A removable sheet-steel hood covers the saw motor of a harvester head, and this piece, 60 a year, hangs from the hood's underside and receives the two M10 × 20 screws that hold it to the saw box's wall. The wall is 7.9 mm thick and the piece lies flat on its inner face; the screws are 265 mm apart, and the hood's underside runs 66 mm above the first and falls in a straight line to 32 mm above the second; inward from the wall it rises at 26°. Branches strike the hood, and the screws are undone in the forest from outside, with no access behind.

Nobody can hold a nut behind the wall, so the threads must be in this piece. After 7.9 mm of wall, 12 mm of each screw is left. A 12.7 mm plate uses all of that and gives the M10 thread more than its own diameter of engagement.

The strap is laser-cut from S355, and the holes are then drilled and tapped. It is 305 mm long, 20 mm past each screw. Its upper edge follows the hood's slope along the wall and is bevelled by 26°, as the sheet rises inward. A square edge touches the sheet only on the wall's side, and a gap opens to 6 mm at the inside, where the weld goes. So the plate is cut 6 mm higher, and the edge is then milled down toward the wall's side, so that it lies against the sheet over its whole thickness. On the wall's side the strap is 87 mm high at one end and 48 mm at the other, and at the inside 93 and 54 mm, with 18 mm of steel below the screws' centres. The two free corners are rounded to 10 mm.

CAD program (FreeCAD, mm):

```python
"""Hood strap. Hangs from the hood inside the wall and takes its screws.

Drawn upside down: y grows downward, away from the hood. The face at z = 0 lies on the wall.
"""

import math
import FreeCAD as App
import Part
from FreeCAD import Vector

T13 = 12.7
WALL = [(-312, 52), (-214, 172), (331, -17), (565, -366)]
HOOD_TOP, HOOD_CREASE, HOOD_FALL = 430, [(333, -22), (516, -553)], 0.5
HOOD_SCREWS = [(70, 505), (335, 505)]


def wall_plane(a, b):
    """The inner face of a saw box wall from corner a to corner b: its x runs along the wall, its y along the stem, its z inward."""
    along = Vector(0, b[0] - a[0], b[1] - a[1]).normalize()
    stem = Vector(1, 0, 0)
    return App.Placement(Vector(0, *a), App.Rotation(along, stem, along.cross(stem), "XZY"))


def beyond(line, point):
    """How far a point lies to the left of a line."""
    (ay, az), (by, bz) = line
    return ((by - ay) * (point[1] - az) - (bz - az) * (point[0] - ay)) / math.dist(*line)


def hood_x(point):
    return HOOD_TOP + max(0, HOOD_FALL * beyond(HOOD_CREASE, point))


(s0, x), (s1, _) = HOOD_SCREWS
plane = wall_plane(*WALL[2:])


def under(s, z=0):
    p = plane.multVec(Vector(s, 0, z))
    return hood_x((p.y, p.z)) + 0.01


along, inward = Vector(s1 - s0, under(s1) - under(s0), 0), Vector(0, under(s0, T13) - under(s0), T13)  # on the hood's underside

corners = [
    Vector(s0 - 20, under(s0 - 20) - T13, 0),
    Vector(s1 + 20, under(s1 + 20) - T13, 0),
    Vector(s1 + 20, x + 18, 0),
    Vector(s0 - 20, x + 18, 0),
]  # too high, for the bevel
strap = Part.Face(Part.makePolygon(corners + corners[:1])).extrude(Vector(0, 0, T13))
lower_corners = [
    e for e in strap.Edges
    if abs(e.CenterOfMass.z - T13 / 2) < 0.01 and abs(e.CenterOfMass.y - (x + 18)) < 0.01
]
strap = strap.makeFillet(10, lower_corners)

for sx, sy in HOOD_SCREWS:
    strap = strap.cut(Part.makeCylinder(10 / 2, T13, Vector(sx, sy, 0)))

# the bevel, which lies against the hood
start = Vector(s0, under(s0), 0)
bevel = [start + along * u + inward * v for u, v in [(-0.5, -1), (1.5, -1), (1.5, 2), (-0.5, 2)]]
hood = Part.Face(Part.makePolygon(bevel + bevel[:1])).extrude(Vector(0, -100, 0))
strap = strap.cut(hood)

result = strap
Part.show(result)
```
